Design the rear half of a humanoid robot's chest cover, 200 a year. Datum: the shoulder axis at mid-body. The front half meets it on the upright plane through that axis, and a neck collar closes the top. It is held by M4 screws to frame edges 66 mm behind and 77 mm to each side, 55 mm below and 15 above. The arms' 58 mm hubs come out along the shoulder axis. From 164 mm out each widens into a yoke, 84 x 59 mm, that turns with the arm. The lower edge arches over the waist's two cranks, whose 52 mm hubs turn 22 mm behind and 221 down, 80 to 88 mm to each side.

Through the back pass a battery, 144 x 93.5 mm with its lower edge 165 mm down, and a socket block, 120 x 24 mm with its lower edge 65 mm down. A tongue under the battery's middle, 20 mm wide and 9 mm deep, slides in with it and is screwed down from behind. The cover carries a 50 mm fan (centre 5 mm down, outer face 78 behind, tapping screws at two opposite corners, 20 mm out and up or down) and a 16 mm stop button, 48 mm to the right, 17 up and 84 behind. Computers inside give off 55 W. The material must put itself out after a flame.

A large curved cover with many openings suits injection moulding, even at 200 a year, and PC-ABS V0 is tough and puts itself out. The wall is 2.1 mm.

The mould opens straight backward. The sides lean by at least 1°, and the openings in the back run the same way. The armholes, 92 mm across, are half circles that open at the joint with the front half, so they need no slides. The sides reach 163 mm out at that joint, so the yokes turn 1 mm clear of them.

Tapered posts reach in to the frame's edges, with the M4 heads sunk inside them. Smaller posts take the fan's screws, and a thick round pad with a recess takes the stop button. Seven slots of 28 x 3 mm lie behind the fan, and sixteen small windows at the sides let air pass.

The fan's face stands about 15 mm short of the wall. Left open, the gap round it, 4 x 50 x 15 = 3000 mm², would be five times the slots' 588 mm², and much of the fan's air would only go round inside the chest. So a frame runs from the wall to the fan's face, 50 mm square outside, 1.2 mm thick at the wall and 0.9 at the fan. Above 60% of the wall's 2.1 mm it would leave sink marks on the back. Each of its faces leans by 0.6°, enough for so low a rib. Two corners are cut across, so that the frame runs into the fan's posts; between a post and a square corner a slit of about 1 mm would remain, too narrow to mould.

Battery and sockets have 0.5 mm of play all round, and a notch of 22 x 10 mm lets the battery's tongue and a screwdriver in. Only 5.5 mm of wall remains between their two openings. That strip is the weak spot, and the shell should not be lifted by it.

The model, in CadQuery:

```python
"""Back shell. The origin is on the floor, 1381 below the middle of the shoulder axis; x is the robot's left, y its back, z up."""

import math
import cadquery as cq

SHOULDER_Z = 1381
GAP = 0.5
CLEARANCE = {2: 2.4, 2.9: 3.4, 3: 3.4, 4: 4.5, 5: 5.5, 6: 6.6}
BASE_Z = 1210
SHELF_Z = 1310
PLATE_T = 6
WALL_X, WALL_T, WALL_BACK = 73, 8, 66
CHEST_HALF = 163
CHEST_T = 2.1
SHELL_T = 2.5
CHEST = [(1140, -85, 85, -100, 72, 5, 0), (1165, -99, 99, -104, 80, 4.4, 0), (1205, -119, 119, -108, 90, 3.4, 0), (1250, -142, 142, -111, 96, 2.8, 0), (1295, -166, 166, -113, 98, 2.6, 0),
         (1335, -171, 171, -115, 98, 2.6, 0), (1380, -171, 171, -113, 96, 2.6, 0), (1416, -170, 170, -100, 88, 2.7, 0), (1445, -168, 168, -76, 72, 2.9, 0), (1472, -164, 164, -46, 50, 3.0, 0)]
BEHIND = (0, 1, 0)


def outline(work, *points):
    """Draws a polygon of (u, v), or (u, v, radius) where the corner is round, on a workplane."""
    ends = []
    for before, here, after in zip(points[-1:] + points[:-1], points, points[1:] + points[:1]):
        p = cq.Vector(*here[:2])
        if len(here) == 2:
            ends.append((p, None, p))
            continue
        a, b = (cq.Vector(*before[:2]) - p).normalized(), (cq.Vector(*after[:2]) - p).normalized()
        half = math.acos(a.dot(b)) / 2
        ends.append((p + a * (here[2] / math.tan(half)), p + (a + b).normalized() * (here[2] / math.sin(half) - here[2]), p + b * (here[2] / math.tan(half))))
    work = work.moveTo(ends[0][0].x, ends[0][0].y)
    for k, (a, middle, b) in enumerate(ends):
        if k:
            work = work.lineTo(a.x, a.y)
        if middle is not None:
            work = work.threePointArc(middle, b)
    return work.close()


def both_sides(*half):
    """The points of an outline's right half, then their mirror images."""
    return (*half, *((-p[0], *p[1:]) for p in half[::-1] if p[0]))


def box(x0, x1, y0, y1, z0, z1):
    return cq.Workplane("XY", origin=(x0, y0, z0)).box(x1 - x0, y1 - y0, z1 - z0, centered=False)


def spun(place, *points):
    """(diameter, z) or (diameter, z, radius), revolved about the z of a place."""
    solid = outline(cq.Workplane("XZ"), *[(p[0] / 2, *p[1:]) for p in points]).revolve(360, (0, 0, 0), (0, 1, 0))
    return cq.Workplane(obj=solid.val().moved(place))


def bore(body, places, *points):
    """Holes of a section (diameter, z) from the top down, at each place."""
    for place in places:
        body = body.cut(spun(place, (0, points[0][1]), *points, (0, points[-1][1])))
    return body


def facing(way, *points):
    return [cq.Location(cq.Plane(p, (1, 0, 0), way)) for p in points]


def section(z, x0, x1, y0, y1, n, mid, draft):
    """A level outline, widest at y = mid, from where both halves lean in by the draft; n: 2 is an ellipse, 4 nearly square."""
    x, half, edges = (x0 + x1) / 2, (x1 - x0) / 2, []
    for deep in (y1 - mid, y0 - mid):
        lean, turns = abs(deep) * math.tan(math.radians(draft)), [k * math.pi / 400 for k in range(401)]
        rise = [abs(math.sin(t)) ** (2 / n) if 0 < k < 400 else 0 for k, t in enumerate(turns)]
        fine = [cq.Vector(x + (half - lean * r) * math.copysign(abs(math.cos(t)) ** (2 / n), math.cos(t)), mid + deep * r, z) for t, r in zip(turns, rise)]
        run = [0]
        for a, b in zip(fine, fine[1:]):
            run.append(run[-1] + (b - a).Length)
        points = [fine[0]]
        for k in range(1, 14):
            s = run[-1] * k / 14
            i = sum(r <= s for r in run) - 1
            points.append(fine[i] + (fine[i + 1] - fine[i]) * ((s - run[i]) / (run[i + 1] - run[i])))
        points.append(fine[-1])
        ways = [cq.Vector(-lean, way * deep, 0).normalized() * (run[-1] / 14) for way in (1, -1)]
        edges.append(cq.Edge.makeSpline(points, tangents=ways, parameters=[float(k) for k in range(15)], scale=False))
    return cq.Wire.assembleEdges(edges)


def skin(rows, wall=0.0, count=14, draft=0):
    """A smooth solid through rows, or the same a wall further in. It is lofted through even steps that never overshoot the rows."""
    slope = lambda k, i: (rows[min(k + 1, len(rows) - 1)][i] - rows[max(k - 1, 0)][i]) / (rows[min(k + 1, len(rows) - 1)][0] - rows[max(k - 1, 0)][0])
    rows = [(r[0], *(r[i] + wall * math.hypot(1, slope(k, i)) * (1 if i % 2 else -1) for i in range(1, 5)), *r[5:]) for k, r in enumerate(rows)]
    steps = [b[0] - a[0] for a, b in zip(rows, rows[1:])]
    rates = [[(v - u) / h for u, v in zip(a, b)] for a, b, h in zip(rows, rows[1:], steps)]
    slopes = [rates[0], *([2 * p * q / (p + q) if p * q > 0 else 0 for p, q in zip(a, b)] for a, b in zip(rates, rates[1:])), rates[-1]]
    wires = []
    for i in range(count):
        z = rows[0][0] + i * sum(steps) / (count - 1)
        k = min(sum(r[0] <= z for r in rows) - 1, len(steps) - 1)
        t, h = (z - rows[k][0]) / steps[k], steps[k]
        wires.append(section(*[(1 + 2 * t) * (1 - t) ** 2 * a + t * (1 - t) ** 2 * h * p + t * t * (3 - 2 * t) * b + t * t * (t - 1) * h * q for a, b, p, q in zip(rows[k], rows[k + 1], slopes[k], slopes[k + 1])], draft))
    return cq.Workplane(obj=cq.Solid.makeLoft(wires))


def ruled(*sections):
    """A solid with straight sides through (points of an outline in x and z, y) pairs."""
    wires = [outline(cq.Workplane("XZ", origin=(0, y, 0)), *points).val() for points, y in sections]
    return cq.Workplane(obj=cq.Solid.makeLoft(wires, True))


def boss(place, d, length):
    """A post that stands on a place and grows by its draft, up into the shell."""
    post = spun(place, (0, 0), (d, 0), (d + 2 * length * math.sin(math.radians(1)), length), (0, length))
    return post.intersect(half_way)


# Each screw's place lies under its head, its z out of the work; grip is what the shank passes before the thread.
WALL_MID = WALL_X + WALL_T / 2
SHELL_SCREW_D, SHELL_SCREW_GRIP = 4, 4
SHELL_SCREWS = facing(BEHIND, *[(x, WALL_BACK + 4, z) for x in (WALL_MID, -WALL_MID) for z in (1326, 1396)])
BATTERY = (144, (-48, 97), SHELF_Z - BASE_Z - PLATE_T - GAP)      # wide, from and to in y, high: base plate, walls and shelf guide it
PORT_MODULE = (120, 36, 24)
FAN, FAN_AT = (50, 15), (0, 78, 1376)      # the fan's outer face
FAN_SCREW_LENGTH, FAN_SCREW_GRIP = 22, FAN[1]
FAN_SCREWS = facing((0, -1, 0), *[(x, FAN_AT[1] - FAN[1], FAN_AT[2] + x) for x in (-20, 20)])
BUTTON_AT = (-48, 84, 1398)


def chest_skin(inset):
    """It runs on below the shell, the more the further in it lies."""
    return skin([(CHEST[0][0] - 2 * inset, *CHEST[0][1:]), *CHEST[1:]], inset, draft=2)


def chest_front_view(inset):
    """The shoulders' slope and the flat sides, with draft to the front and the back."""
    view = lambda i: both_sides((CHEST_HALF - i, 1100), (CHEST_HALF - i, 1437 - i), (150 - i / 2, 1440 - i), (141 - i / 2, 1450 - 1.1 * i), (60, 1469 - 1.1 * i))
    return ruled((view(inset + 2.6), -130), (view(inset), 0), (view(inset + 2.6), 130))


def chest(inset):
    """What lies so far inside the lattice frame's outer face."""
    return chest_skin(STEP + inset).intersect(chest_front_view(inset))


def collar_block(grow):
    view = lambda g: both_sides((62 + g, 1400 - g, 20 + g), (75 + g, 1452, 40), (76 + g, 1520))
    side = outline(cq.Workplane("YZ"), (-130, 1390), (0, 1390), (20, 1434 - grow), (130, 1431 - grow), (130, 1530), (-130, 1530)).extrude(100, both=True)
    return ruled((view(grow + 2.6), -130), (view(grow), 0), (view(grow + 2.6), 130)).intersect(side)


STEP = 1.4      # the breastplate stands so far proud of the lattice frame
LATTICE = [((129, 1348), (147, 1359), (149, 1339)), ((118, 1343), (146, 1333), (119, 1317)), ((114, 1334), (114, 1312), (100, 1301)), ((98, 1297), (103, 1297), (76, 1218)),
           ((148, 1306), (151, 1285), (137, 1278)), ((143, 1304), (131, 1295), (118, 1269), (131, 1275)), ((124, 1258), (141, 1274), (137, 1262)), ((111, 1262), (120, 1250), (95, 1205))]
ARCH = ((-130, 1147), (-84, 1148, 4), (-79, 1164, 12), (-18, 1206, 40), (0, 1209), (50, 1207, 25), (72, 1170, 12), (130, 1169))      # over the cranks
ARMHOLE_D, SEAM = 92, 0.15


def chest_shell():
    """The shell behind the seam, with the lattice's windows and the armholes."""
    body = chest(0).cut(chest(CHEST_T))
    body = body.cut(outline(cq.Workplane("YZ"), (-130, 1100), *ARCH, (130, 1100)).extrude(200, both=True))
    for corners in LATTICE:
        for way in (1, -1):
            window = outline(cq.Workplane("XZ", origin=(0, 14, 0)), *[(way * x, z, 1.2) for x, z in corners])
            body = body.cut(window.extrude(-116))
    for x in (145, -200):
        body = body.cut(cq.Workplane("YZ", origin=(x, 0, SHOULDER_Z)).circle(ARMHOLE_D / 2).extrude(55))
    return body.intersect(box(-200, 200, SEAM, 130, 1100, 1520))


def shell_bosses(body):
    """Hollow posts from a shell to the side walls."""
    for p in SHELL_SCREWS:
        body = body.union(boss(p * cq.Location((0, 0, -SHELL_SCREW_GRIP)), 11.5, 70))
    clearance = CLEARANCE[SHELL_SCREW_D]
    return bore(body, SHELL_SCREWS, (10.4, 70), (8, 0), (clearance, 0), (clearance, -SHELL_SCREW_GRIP - 0.01))


def fan_frame():
    """Leads the fan's air to the slots. It is thicker at the wall, and two corners are cut across to run into the fan's posts."""
    half = FAN[0] / 2
    view = lambda g: ((half + g, -half - g, 4 + g), (half + g, 15.6 + 0.4 * g), (15.6 + 0.4 * g, half + g),
                      (-half - g, half + g, 4 + g), (-half - g, -15.6 - 0.4 * g), (-15.6 - 0.4 * g, -half - g))
    block = lambda start, end: ruled((view(start), 0), (view(end), 20)).translate(FAN_AT)
    return block(0, 0.2).intersect(half_way).cut(block(-0.9, -1.1))


floor, shelf = BASE_Z + PLATE_T, SHELF_Z + PLATE_T
ports, _, high = PORT_MODULE
[button] = facing(BEHIND, BUTTON_AT)
half_way = chest(CHEST_T / 2)      # posts and fan frame end in the middle of the shell's wall

body = chest_shell().cut(collar_block(0.3))
body = shell_bosses(body)
for p in FAN_SCREWS:
    x, _, z = p.toTuple()[0]
    body = body.union(boss(facing(BEHIND, (x, FAN_AT[1], z))[0], 6, 30))
body = body.union(fan_frame())
body = body.union(boss(button * cq.Location((0, 0, -SHELL_T)), 27, 25))

# battery, its strap and the ports
body = body.cut(box(-BATTERY[0] / 2 - 0.5, BATTERY[0] / 2 + 0.5, 50, 130, floor - 0.5, floor + BATTERY[2] + 0.5))
body = body.cut(box(-11, 11, 50, 130, BASE_Z - 4, floor))
body = body.cut(box(-ports / 2 - 0.5, ports / 2 + 0.5, 50, 130, shelf - 0.5, shelf + high + 0.5))

# the fan's slots
body = body.cut(cq.Workplane("XZ", origin=FAN_AT).rarray(1, 6, 1, 7).rect(28, 3).extrude(FAN_AT[1] - 130))

body = bore(body, [button], (23.8, 20), (23, 0), (16.2, 0), (16.2, -10))
body = bore(body, FAN_SCREWS, (2.3, -FAN_SCREW_GRIP + 0.01), (2.3, -FAN_SCREW_LENGTH - 0.4))

result = body
```
